A cross shaft passes through two sheet-metal walls, and at each wall its ball bearing needs a seat. The walls' spacing varies by a few tenths of a millimetre.

Sizes are from the wall's outer face, outward positive.

- Wall: 2 mm thick, with a 26.2 mm hole and three M3 nuts on a 36 mm circle.
- Bearing: 22 mm outside, 6 mm wide. Its inner end stands at −6.5 mm, against a shoulder on the shaft.
- A wave washer, 21.6 × 17.8 mm and 1.2 mm high when loaded, presses on the bearing's outer ring from outside with 30 N.
- The shaft goes on outward, 10 mm across. A pulley turns from +7 mm.
- Radial load: up to 450 N, before belt pretension.
- Damp air, no washing.

Yearly need: 3,000.

The bearing must sit true to the wall's hole yet its outer ring must be free to slide endways. That asks for a round, accurate seat, which thin sheet can't give. A turned flange of 6061 aluminium does.

The spigot is 26 mm across and 6.5 mm long, and centres in the wall. The seat inside it is 22.02 mm, a sliding fit for the outer ring. Spigot and seat are turned in one holding, so they share an axis. The 450 N spread over 22 × 6 mm is only 3.4 MPa.

The seat is 7.2 mm deep: 6 for the bearing and 1.2 for the loaded washer. Behind it the bore narrows to 18 mm. This ledge backs the washer and clears the shaft. The washer then takes up the walls' variation.

The flange is 42 mm across and 2 mm thick, with three 3.4 mm holes on the 36 mm circle. It leaves 5 mm to the pulley, enough for low screw heads. Chamfers of 0.4 mm lead in the spigot and the bearing.

The model, in CadQuery:

```python
"""Bearing housing. The flange's seat is on z = 0, the spigot below it."""

import cadquery as cq

CLEAR = {3: 3.4, 4: 4.5, 5: 5.5, 6: 6.6}  # clearance holes
BEARING_OD = 22
BEARING_W = 6
HUB_FLANGE_D, HUB_FLANGE_T, HUB_SPIGOT_D, HUB_SPIGOT_L, HUB_BORE, HUB_PCD = 42, 2, 26, 6.5, 18, 36
HUB_SEAT_D, HUB_LEAD = BEARING_OD + 0.02, 0.4  # H7: the outer rings slide
PRELOAD_H = 1.2
HUB_SEAT_L = BEARING_W + PRELOAD_H

seat, lead = HUB_SEAT_L - HUB_SPIGOT_L, HUB_LEAD
hub = (
    cq.Workplane("XZ")
    .polyline([
        (HUB_SEAT_D / 2 + lead, -HUB_SPIGOT_L),
        (HUB_SPIGOT_D / 2 - lead, -HUB_SPIGOT_L),
        (HUB_SPIGOT_D / 2, lead - HUB_SPIGOT_L),
        (HUB_SPIGOT_D / 2, 0),
        (HUB_FLANGE_D / 2, 0),
        (HUB_FLANGE_D / 2, HUB_FLANGE_T),
        (HUB_BORE / 2, HUB_FLANGE_T),
        (HUB_BORE / 2, seat),
        (HUB_SEAT_D / 2, seat),
        (HUB_SEAT_D / 2, lead - HUB_SPIGOT_L),
    ])
    .close()
    .revolve(360, (0, 0, 0), (0, 1, 0))
    .faces(">Z")
    .workplane(origin=(0, 0, 0))
    .polarArray(HUB_PCD / 2, 0, 360, 3)
    .hole(CLEAR[3])
)

result = hub
```
